Five lines run through the hollow rear arms of a folding drone. Near each end of the loom's coils, something must close the tube against damp and hold the lines in their places, so that folding draws length only from the coils.

- Tube bore: 33 mm.
- The lines lie on an 8 mm radius about the tube's axis. Angles from the fold pivot's side: 8 mm hose at 180°, 4 mm cable at 270°, 3 mm cable at 335°, 4.5 mm leads at 35° and 95°.
- It is pushed in by hand, with the lines in it, and must not chafe them under rotor vibration.
- Damp air, some pesticide mist, up to 40 °C outside.
- 12,000 a year.

Soft closed-cell foam seals, grips and damps at once, and it cannot chafe the cables. A rigid moulded plug would need separate seals at the tube and at every line.

The plug is a disc 34 mm across for the 33 mm bore, so it is squeezed by 0.5 mm all round and stays where it is pushed. It is 6 mm thick.

Its five holes have the lines' own places, so each line is kept in its lane. They are smaller than the lines: 7 mm for the hose, 3.4 and 2.5 mm for the 4 and 3 mm cables, and 3.8 mm for the leads. Holes of the lines' own diameters would leave the foam no squeeze of its own on them: one cut a few tenths of a millimetre wide would let damp past and its line slide when the arm folds. Folding a first arm must still show that no line creeps through its plugs, and that no plug is dragged along the tube, which squeezes the foam less than the lines do. The narrowest bridge of foam, between the two 4.5 mm leads, is 4.2 mm wide, enough to cut cleanly and not tear as the lines are threaded.

Outline and holes are all square to the sheet, so one stroke of a steel-rule die makes the part from stock foam.

The model, in build123d:

```python
"""Loom plug."""

import functools
import math
from build123d import *

LANE_R, LANES = 8, {"hose": (0, 8), "atomiser": (90, 4), "signal": (155, 3), "minus": (215, 4.5), "plus": (275, 4.5)}  # through the hinge: angle from the pivot's side, and diameter
COIL_TURNS = 2.5
PLUG_D = 34
PLUG_T = 6
PLUG_HOLES = {8: 7, 4.5: 3.8, 4: 3.4, 3: 2.5}  # for each diameter of line a smaller hole, so that the foam seals and grips it
sin, cos, tan = (lambda a, f=f: f(math.radians(a)) for f in (math.sin, math.cos, math.tan))
Z = Vector(0, 0, 1)
CUT = Mode.SUBTRACT


def on_arm(angle, r, across=0):
    return r * cos(angle) - across * sin(angle), r * sin(angle) + across * cos(angle)


def discs(d, places=((0, 0),)):
    with BuildSketch() as sketch:
        with Locations(*places):
            Circle(d / 2)
    return sketch.sketch


def rise(sketch, z0, z1, draft=0, mode=Mode.ADD, edge=0):
    """Extrudes from height z0 to z1, up or down, narrowing by the draft; edge rounds the far end."""
    with BuildPart() as feature:
        extrude(sketch, abs(z1 - z0), dir=Z, taper=draft)
        if edge:
            fillet(feature.faces().sort_by(Axis.Z)[-1].edges(), edge)
    add(Pos(0, 0, z0) * (feature.part if z1 > z0 else feature.part.mirror(Plane.XY)), mode=mode)


def lanes(end):
    return [lane for lane in LANES if end == "rear" or lane not in ("hose", "atomiser")]


def plug_holes(end):
    return [(on_arm(LANES[lane][0] + 360 * COIL_TURNS, LANE_R), PLUG_HOLES[LANES[lane][1]]) for lane in lanes(end)]


def loom_plug(end):
    with BuildPart() as part:
        rise(discs(PLUG_D), -PLUG_T / 2, PLUG_T / 2)
        for at, d in plug_holes(end):
            rise(discs(d, [at]), -PLUG_T / 2, PLUG_T / 2, mode=CUT)
    return part.part


@functools.cache
def make_loom_plug():
    return loom_plug("rear")


result = make_loom_plug()
```
